- Structural body of a driven thumb; it holds the motor and swings with it.
- Datum: hinge axis along y at the origin; x toward the tip, z toward the back.
- Gearmotor: 10 mm diameter, x = 8 to 41, axis at z = 8. An M2 × 2 set screw from below, at x = 10, holds it. Two 0.7 mm wires leave on the −y side near the hinge.
- Worm: 7 mm diameter. Its 10 mm front guide rests at x = 2; its rear guide is threaded M5 × 0.5, x = −5.4 to −2.4. A 2 mm cross pin at x = 6.35, z = 4.4 carries 180 N of thrust.
- Gear sector on the hinge: 4 mm wide, 5.5 mm radius.
- Hinge bushes: 4.5 mm outside, between cheeks 14.8 mm apart.
- End stop: the cheeks' back wall at x = −5.8, just past 75° of bend.
- End cap: 10 mm plug, held by an M1.6 screw.
- Yearly need: 200.

The tube is both housing and bone, so it is milled from aluminium 7075-T6: light, and strong enough for thin walls. It is bored and slotted as a block, then rounded from both sides.

The outside is 11.6 mm wide, which leaves 0.8 mm beside the 10 mm bore. It is 1.4 mm taller than wide, to make room for a wire channel under the motor, and a 6 × 1.5 mm window lets the wires out at the side. The bore steps down to 7.6 mm round the worm and to 5 mm for the rear guide's thread. The step at x = 2 seats the front guide.

A 4.2 mm slot admits the 4 mm sector from below and leaves a lug on each side for the hinge bushes. One lug carries a spur whose flat end meets the back wall at 76°, so the gear teeth are not the stop. The heel slopes down by 1.3 mm and is rounded to 3.5 mm.

The part in build123d (millimetres):

```python
"""Thumb tube."""

import math
from build123d import *

LEAD_IN = 0.3
CLEAR = {1.6: 1.7, 2: 2.2, 2.2: 2.4, 2.5: 2.7}
KNUCKLE_RANGE, OVERRUN = 90, 1  # each digit meets its stop so far past its closed pose
MODULE = 0.5
TEETH = 20
WORM_PITCH_D = 6
AXIS_Z = (WORM_PITCH_D + MODULE * TEETH) / 2
MOTOR_D = 10
REAR_GUIDE_D = 5
THUMB_SKIRT_X = 2
THRUST_PIN_D = 2
THRUST_PIN_AT = (6.35, 4.4)
TUBE_W, KEEL, TUBE_REAR, TUBE_EDGE = 11.6, 1.4, -5.5, 1.5
TUBE_MID = AXIS_Z - KEEL / 2
TUBE_TOP = AXIS_Z + TUBE_W / 2
THUMB_TUBE_END = 47.5
HEEL_X, HEEL_DROP, HEEL_EDGE = 3, 1.3, 3.5
BORE_FLOOR, WORM_ROOM_D = -2.7, 7.6  # the room is wide enough to leave no lips in the sector's slot
CHANNEL_D, CHANNEL_Z, CHANNEL_X = 8, 5.8, 12  # way for the motor's lead
WINDOW_L, WINDOW_W, WINDOW_Z = 6, 1.5, 2.5  # where the lead leaves
BELLY_W, LUG_R, BELLY_FOOT = 9, 3.5, (12.3, 3.2)
SLOT_W, SLOT_X, SLOT_Z, SLOT_R = 4.2, 7, 5, 1.5  # room for the sector; its round corners begin beyond the teeth's tips
STOP_Z = (-3.2, -4.4)  # where the spur on a tube's lug meets the back of its bracket
SET_SCREW_X = 10
TOP_SCREW_HEAD = 2.4
TOP_SCREW_SUNK = 0.1
THUMB_PLUG_L = 4.5
CAP_SCREW_X = THUMB_TUBE_END - THUMB_PLUG_L / 2
BUSH_D = 4.5
BACK_IN = -5.8
THUMB_RANGE = (15, 75)
UP, DOWN = (Align.CENTER, Align.CENTER, Align.MIN), (Align.CENTER, Align.CENTER, Align.MAX)
ALONG_X = Plane((0, 0, AXIS_Z), x_dir=(0, 1, 0), z_dir=(1, 0, 0))  # on the motor's axis


def belt(*wheels):
    """The outline that a belt takes counter-clockwise round circles (x, y, r): r = 0 is a corner, r < 0 a hollow."""
    runs = []
    for (x0, y0, r0), (x1, y1, r1) in zip(wheels, wheels[1:] + wheels[:1]):
        way = Vector(x1 - x0, y1 - y0)
        out = way.normalized().rotate(Axis.Z, -math.degrees(math.acos((r0 - r1) / way.length)))
        runs.append((Vector(x0, y0) + out * r0, Vector(x1, y1) + out * r1))
    edges = []
    for (a, b), (c, _) in zip(runs, runs[1:] + runs[:1]):
        edges.append(Edge.make_line(a, b))
        if (c - b).length > 1e-6:
            edges.append(Edge.make_tangent_arc(b, b - a, c))
    return Face(Wire(edges))


def corners(*points):
    """A counter-clockwise polygon whose corners (x, y) or (x, y, r) are sharp or rounded."""
    wheels = []
    for before, here, after in zip(points[-1:] + points[:-1], points, points[1:] + points[:1]):
        corner, r = Vector(*here[:2]), (*here, 0)[2]
        a, b = (Vector(*before[:2]) - corner).normalized(), (Vector(*after[:2]) - corner).normalized()
        centre = corner + (a + b).normalized() * (r / math.sin(math.radians(a.get_angle(b)) / 2))
        wheels.append((centre.X, centre.Y, math.copysign(r, b.cross(a).Z)))
    return belt(*wheels)


def leaning(point, angle):
    """A point (x, z) after its piece has bent by angle toward the palm."""
    moved = Vector(*point).rotate(Axis.Z, -angle)
    return moved.X, moved.Y


def tube_section(less=0, drop=0):
    return belt((0, AXIS_Z - KEEL, (TUBE_W - less) / 2), (0, AXIS_Z - drop, (TUBE_W - less) / 2))


def belly_outline():
    return belt((0, 0, LUG_R), (*BELLY_FOOT, 0), (BELLY_FOOT[0], TUBE_MID, 0), (-LUG_R, TUBE_MID, 0))


def sector_slot():
    return corners((2 * TUBE_REAR, -SLOT_W / 2), (SLOT_X, -SLOT_W / 2, SLOT_R), (SLOT_X, SLOT_W / 2, SLOT_R), (2 * TUBE_REAR, SLOT_W / 2))


def spur_outline(closed):
    """A spur on the lug, whose end lies flat on the bracket's back just past the closed pose."""
    near, far = (leaning((BACK_IN, z), -closed - OVERRUN) for z in STOP_Z)
    return belt((0, 0, LUG_R), (*near, 0), (*far, 0), (SLOT_X - SLOT_R, 0, 0))


def belly(closed):
    """It holds the lugs; the spur is on the side away from the lead."""
    with BuildPart() as lugs:
        with BuildSketch(Plane.XZ):
            add(belly_outline())
        extrude(amount=BELLY_W / 2, both=True)
        with BuildSketch(Plane.XZ):
            add(spur_outline(closed))
        extrude(amount=-BELLY_W / 2)
    return lugs.part


def tube_form(end, drop=0, edge=TUBE_EDGE, closed=KNUCKLE_RANGE):
    """The outside of a tube; its back sinks by drop toward the heel."""
    start = HEEL_X if drop else TUBE_REAR
    with BuildPart() as tube:
        with BuildSketch(Plane.YZ.offset(start)) as full:
            add(tube_section())
        extrude(amount=end - start)
        if drop:
            loft([Plane.YZ.offset(TUBE_REAR) * tube_section(drop=drop), full.sketch.face()], ruled=True)
        fillet(tube.faces().sort_by(Axis.X)[0].edges(), edge)
        add(belly(closed))
    return tube.part


def thumb_tube_form(end):
    return tube_form(end, HEEL_DROP, HEEL_EDGE, THUMB_RANGE[1])


HINGE_BORE = {"bushes' seat": (BUSH_D, 0, 0)}
THUMB_TUBE = (thumb_tube_form, THUMB_TUBE_END, THUMB_SKIRT_X, [CAP_SCREW_X], HINGE_BORE)


def motor_tube(form, end, floor, screws, bores):
    outside = form(end)
    with BuildPart() as tube:
        add(outside)
        for size, start in ((MOTOR_D, floor), (WORM_ROOM_D, BORE_FLOOR), (REAR_GUIDE_D, TUBE_REAR)):  # seat of the 10 mm gearmotor (H7), the worm's room, the rear guide's thread
            with BuildSketch(ALONG_X.offset(start)):
                Circle(size / 2)
            extrude(amount=end - start, mode=Mode.SUBTRACT)
        with Locations(ALONG_X.offset(end - LEAD_IN)):
            Cone(MOTOR_D / 2, MOTOR_D / 2 + LEAD_IN, LEAD_IN, align=UP, mode=Mode.SUBTRACT)
        with BuildSketch(Plane.YZ.offset(CHANNEL_X)):
            with Locations((0, CHANNEL_Z)):
                Circle(CHANNEL_D / 2)
        extrude(amount=end, mode=Mode.SUBTRACT)
        with BuildSketch(Plane.XZ):
            with Locations((CHANNEL_X + WINDOW_L / 2, WINDOW_Z)):
                SlotOverall(WINDOW_L, WINDOW_W)
        extrude(amount=TUBE_W, mode=Mode.SUBTRACT)
        with BuildSketch(Plane.XY.offset(SLOT_Z)):
            add(sector_slot())
        extrude(amount=-2 * TUBE_W, mode=Mode.SUBTRACT)
        with BuildSketch(Plane.XZ):
            for size, x, z in (*bores.values(), (THRUST_PIN_D, *THRUST_PIN_AT)):
                with Locations((x, z)):
                    Circle(size / 2)
        extrude(amount=TUBE_W, both=True, mode=Mode.SUBTRACT)
        with Locations(*[(x, 0, TUBE_TOP - TOP_SCREW_SUNK) for x in screws]):
            CounterSinkHole(CLEAR[1.6] / 2, TOP_SCREW_HEAD / 2, depth=TUBE_W / 2, counter_sink_angle=90)
        with Locations((SET_SCREW_X, 0, AXIS_Z)):
            Cylinder(2 / 2, TUBE_W, align=DOWN, mode=Mode.SUBTRACT)
    return tube.part


result = motor_tube(*THUMB_TUBE)
```
